One smooth cover serves two places on a toy robot. On the chin it lies on six studs, two rows of three at 8 mm pitch, and ties two plates together. On the front of each upper arm only one row of three studs is there, and the other half of the cover lies over a plain beam, so three studs must hold it alone. The studs are 4.85 mm across and 1.8 mm high. The space is 24 × 16 mm with 0.2 mm wanted between neighbours, and the height must match tiles of 3.2 mm. Children press it on and prise it off. The two arms and the chin make three a robot, 150,000 a year.

With two rows of studs there is a free spot in the middle of every four, and a tube there touches all of them. Two tubes of 6.7 mm do the work. Each has four flats, 6.52 mm across, one facing each stud, so that the contact is a small even squeeze of about 0.03 mm. The outer walls press from the other side. A stud is therefore gripped on its own, and on the arm one row is enough.

The tubes are hollow, with a seat that would itself take a stud. This also keeps their walls near 0.9 mm, thinner than the 1.3 mm roof, which helps against sink marks on the smooth face.

The outside is 23.8 × 15.8 × 3.2 mm and the hollow 1.9 mm deep, just over a stud's height. It is ABS, moulded face down in the cavity with the core forming the whole underside.

A step runs all round the foot, 0.4 mm high and 0.4 mm deep, so that a fingernail can prise the cover off. A plain foot would overhang the plates and bricks under it by only about 0.1 mm at most, which gives a nail no hold. The step leaves 1.1 mm of the 1.5 mm outer wall, and the core's half of the mould forms it without a slide. On the arm a nail gets in at the outer long edge; on the chin the neighbours stand close, and it gets in at the lower edge once the head is off the body.

The model, in CadQuery:

```python
"""Tile 2x3."""

import cadquery as cq

PITCH = 8
GAP = 0.2  # between neighbours
DRAFT = 0.6
PLATE_H = 3.2
SEAT_D, SEAT_H = 4.83, 1.9  # the room that grips a stud
SEAT_RELIEF_D, SEAT_LAND = 4.88, 2.4  # a round seat is relieved between two lands
TUBE_D, TUBE_FLATS = 6.7, 6.52
NAIL_STEP = 0.4  # high and deep, round the foot
UP = (True, True, False)


def round_seat(depth=SEAT_H):
    """A round hole on z = 0 with two lands that grip a stud."""
    lands = (
        cq.Workplane("XY")
        .box(PITCH, SEAT_LAND, depth, centered=UP)
        .rotate((0, 0, 0), (0, 0, 1), 45)
    )
    return (
        cq.Workplane("XY")
        .circle(SEAT_RELIEF_D / 2)
        .extrude(depth)
        .cut(lands)
        .union(cq.Workplane("XY").circle(SEAT_D / 2).extrude(depth))
    )


def tube(depth=SEAT_H):
    """The outside of a tube under a brick, with a flat for each of the four studs round it."""
    flats = (
        cq.Workplane("XY")
        .box(TUBE_FLATS, TUBE_FLATS, depth, centered=UP)
        .rotate((0, 0, 0), (0, 0, 1), 45)
    )
    return cq.Workplane("XY").circle(TUBE_D / 2).extrude(depth).intersect(flats)


def underside(long, wide):
    """The hollow under a brick, less the tubes that grip the studs against its walls."""
    hollow = cq.Workplane("XY").box(
        (long - 1) * PITCH + SEAT_D, (wide - 1) * PITCH + SEAT_D, SEAT_H, centered=UP
    )
    post = tube().val()
    seat = round_seat().val()
    grid = cq.Workplane("XY").rarray(PITCH, PITCH, long - 1, wide - 1)
    return hollow.cut(grid.eachpoint(lambda loc: post.moved(loc))).union(
        grid.eachpoint(lambda loc: seat.moved(loc))
    )


long = 3
wide = 2
height = PLATE_H

# the step that a fingernail catches
nail_step = (
    cq.Workplane("XY")
    .rect(long * PITCH, wide * PITCH)
    .rect(long * PITCH - GAP - 2 * NAIL_STEP, wide * PITCH - GAP - 2 * NAIL_STEP)
    .extrude(NAIL_STEP)
)

result = (
    cq.Workplane("XY")
    .rect(long * PITCH - GAP, wide * PITCH - GAP)
    .extrude(height, taper=DRAFT)
    .cut(nail_step)
    .cut(underside(long, wide))
)
```
